Between a hydraulic motor's shaft and the sprocket of a crawler track sits this part, which passes on up to 900 N m in both directions. From its shoulder the shaft is 39.96 mm in diameter and 82 mm long, with a 12 × 8 × 70 mm parallel key sunk 5 mm deep and an M12 thread in its end. The sprocket's steel disc, 12.7 mm thick with a 63 mm bore, must sit from 65.3 to 78 mm from that shoulder and stay there for good; it is hardened at its teeth after joining, runs in mud, and 240 are built a year.

At 900 N m the key pushes with 45 kN. It stands 3 mm proud of the shaft and is straight for 58 mm, so the keyway sees 45,000 / (58 × 3) = 259 MPa. S355 bears that; with a 50 mm key it would be 395 MPa, past its yield. So the hub covers the whole key.

It is 84 mm long, 2 mm more than the shaft. A washer under a bolt in the shaft's end therefore presses on the hub and clamps it against the shoulder.

The disc is welded on, which also calls for S355. The outside is 62.8 mm, a slip fit in the disc, and leaves 8 mm of wall over the keyway.

It is turned from bar with 1 mm bevels at both ends. The 40 mm bore is trued and the keyway broached after welding, and the bore is ground once the teeth are hardened, so that the sprocket runs true.

CAD program (OpenSCAD, mm):

```openscad
// Sprocket hub.

$fn = 192;

CHAMFER = 1;
WELD_PLAY = 0.2;
HUB_D = 63;
HUB_LENGTH = 84;
MOTOR_SHAFT_D = 40;
KEY = [12, 8, 70];
HUB_KEYWAY = 3.3;

eps = 0.01;

outside = (HUB_D - WELD_PLAY) / 2;
bore = MOTOR_SHAFT_D / 2;

// A body of revolution about Z, its section broken by size at all four corners.
module turned(inner, outer, length, size) {
    rotate_extrude()
        polygon([
            [inner + size, 0],
            [outer - size, 0],
            [outer, size],
            [outer, length - size],
            [outer - size, length],
            [inner + size, length],
            [inner, length - size],
            [inner, size]
        ]);
}

difference() {
    turned(bore, outside, HUB_LENGTH, CHAMFER);

    // keyway
    translate([0, -KEY[0] / 2, -eps])
        cube([bore + HUB_KEYWAY, KEY[0], HUB_LENGTH + 2 * eps]);
}
```
